This is the hand lever of a ratchet load binder, 50,000 a year, pulled with up to 500 N in either direction 340 mm from the barrel's axis and reaching no more than 450 mm. Measured from that axis and the lever's mid plane, it turns freely on a 35 mm tube that swells to 36.1 mm at 10 mm from the mid plane, and it straddles a wheel 64 mm across with a hub 19.4 mm long. It carries a pawl with a 19.4 mm boss on a stepped pin at 56 mm, 10 mm thick on one side and 8 mm on the other, made to span 33 mm over the lever's faces; the pawl's crown reaches 18 mm beyond the pin, and a 12 mm ball, centred at 77 mm, is pushed against it by an 11 mm spring that seats at 97 mm.

A lever that is thick at one end and slim at the other suits drop forging, and the volume pays for the dies. I use C45, quenched and tempered, parted in the mid plane with 6 degrees of draft.

A slot between the cheeks would be an undercut in those dies, so the fork is forged solid. The 20 mm slot is milled to 75 mm from the axis, leaving 6.5 mm cheeks that end in rings 62 mm across at the slot, from where the draft narrows them outward. Their 36.5 mm bores clear the swollen tube. The pin's holes are 10.2 and 8.2 mm.

The ball and spring sit in a 12.3 mm pocket drilled from the slot's roof to 97 mm. The neck is still about 30 mm thick there, and beyond it the panels sink to a 5 mm web. At 140 mm the I-section sees 500 N × 200 mm = 100 N m, about 50 MPa. The lever ends at 390 mm, with a 6 mm hanging hole near the tip.

CAD program (CadQuery, mm):

```python
"""Handle."""

import cadquery as cq

DRAFT = 6  # forged walls
BARREL_D = 35
HANDLE_L, HANDLE_ROOT_W, HANDLE_TIP_W = 390, 42, 15
RING_D, RING_BORE, RING_BLEND = 64, BARREL_D + 1.5, 15  # the bore clears the barrel's swell
HEAD_T, FLANGE_T, GRIP_T, WEB_T = 33, 37, 16, 5
FLANGE_RISE, NECK_TAPER, WEB_RAMP = (47, 56), (88, 140), (96, 117)  # from, to
PANEL_ROOT_W, PANEL_TIP_W = 28, 5  # at the parting
EDGE_R, PANEL_R, RAMP_R, PROFILE_R = 2.5, 1.5, 12, 25
SLOT_W, SLOT_ROOF = 20, 75
SLOT_R, GASH_D, GASH_AT = 6.5, 125, (17.5, 42)  # the roof's round corners run out square at both edges, on the slot cutter's circle
PIVOT_AT, RIVET_PLAY = 56, 0.2
HANG_AT, HANG_D = 364, 6
POCKET_D, POCKET_DEPTH = 12.3, 22  # for spring and ball, to the drill's shoulder
RIVET_D, TAIL_D = 10, 8


def both_sides(half):
    """An outline that is symmetric about X, from its upper half."""
    return [*half, *[(x, -y) for x, y in reversed(half) if y]]


def lever_outline(root_w, tip_w):
    """A tapered bar with a round end."""
    root, tip, centre = root_w / 2, tip_w / 2, HANDLE_L - HANDLE_TIP_W / 2
    return (
        cq.Workplane("XY")
        .moveTo(0, -root)
        .lineTo(centre, -tip)
        .tangentArcPoint((centre, tip), relative=False)
        .lineTo(0, root)
        .close()
    )


def side_profile(points, bend_r):
    """A side view carried across the handle, with the bends along its length rounded."""
    return (
        cq.Workplane("XZ", origin=(0, RING_D, 0))
        .polyline(points)
        .close()
        .extrude(2 * RING_D)
        .edges("|Y")
        .filter(lambda e: RING_D / 2 + 1 < e.Center().x < HANDLE_L - 1)
        .fillet(bend_r)
    )


def handle_forging():
    """The handle with its fork still solid."""
    steps = [(-RING_D, HEAD_T), *zip(FLANGE_RISE, (HEAD_T, FLANGE_T)), *zip(NECK_TAPER, (FLANGE_T, GRIP_T)), (HANDLE_L + 1, GRIP_T)]
    floor = [(RING_D / 2, HEAD_T), *zip(WEB_RAMP, (HEAD_T, WEB_T)), (HANDLE_L, WEB_T)]
    room = side_profile([*[(x, t / 2) for x, t in floor], (HANDLE_L, FLANGE_T), (RING_D / 2, FLANGE_T)], RAMP_R)
    panel = (
        lever_outline(PANEL_ROOT_W, PANEL_TIP_W)
        .extrude(FLANGE_T, taper=-DRAFT)
        .intersect(room)
        .faces()
        .filter(lambda f: f.normalAt().z < -0.5)
        .edges()
        .filter(lambda e: abs(e.Center().y) > 0.1 or e.Center().x > HANG_AT)
        .fillet(PANEL_R)
    )
    plan = (
        cq.Sketch()
        .face(lever_outline(HANDLE_ROOT_W, HANDLE_TIP_W).val())
        .circle(RING_D / 2)
        .clean()
        .vertices(cq.selectors.BoxSelector((1, -RING_D, -1), (RING_D / 2 - 1, RING_D, 1)))
        .fillet(RING_BLEND)
    )
    side = side_profile(both_sides([(x, t / 2) for x, t in steps]), PROFILE_R)
    return (
        cq.Workplane("XY")
        .placeSketch(plan)
        .extrude(FLANGE_T / 2 + 1, taper=DRAFT)
        .intersect(side)
        .faces()
        .filter(lambda f: f.normalAt().z > 0.5)
        .edges()
        .filter(lambda e: abs(e.Center().y) > 0.1 or not 0 < e.Center().x < HANG_AT)
        .fillet(EDGE_R)
        .cut(panel)
        .mirror("XY", union=True)
    )


slot = (
    cq.Workplane("XY")
    .box(SLOT_ROOF + RING_D, 2 * RING_D, SLOT_W)
    .edges("|Y")
    .fillet(SLOT_R)
    .translate(((SLOT_ROOF - RING_D) / 2, 0, 0))
)
handle = handle_forging().cut(slot)
for x, y in both_sides([GASH_AT]):
    handle = handle.cut(cq.Workplane("XY", origin=(x, y, -SLOT_W / 2)).circle(GASH_D / 2).extrude(SLOT_W))
for x, d in ((0, RING_BORE), (PIVOT_AT, TAIL_D + RIVET_PLAY), (HANG_AT, HANG_D)):
    handle = handle.cut(cq.Workplane("XY", origin=(x, 0, -FLANGE_T)).circle(d / 2).extrude(2 * FLANGE_T))
rivet_hole = cq.Workplane("XY", origin=(PIVOT_AT, 0, 0)).circle((RIVET_D + RIVET_PLAY) / 2).extrude(HEAD_T / 2)
pocket = (
    cq.Workplane("YZ", origin=(SLOT_ROOF - SLOT_R, 0, 0))
    .circle(POCKET_D / 2)
    .extrude(SLOT_R + POCKET_DEPTH)
)

result = handle.cut(rivet_hole).cut(pocket)
```
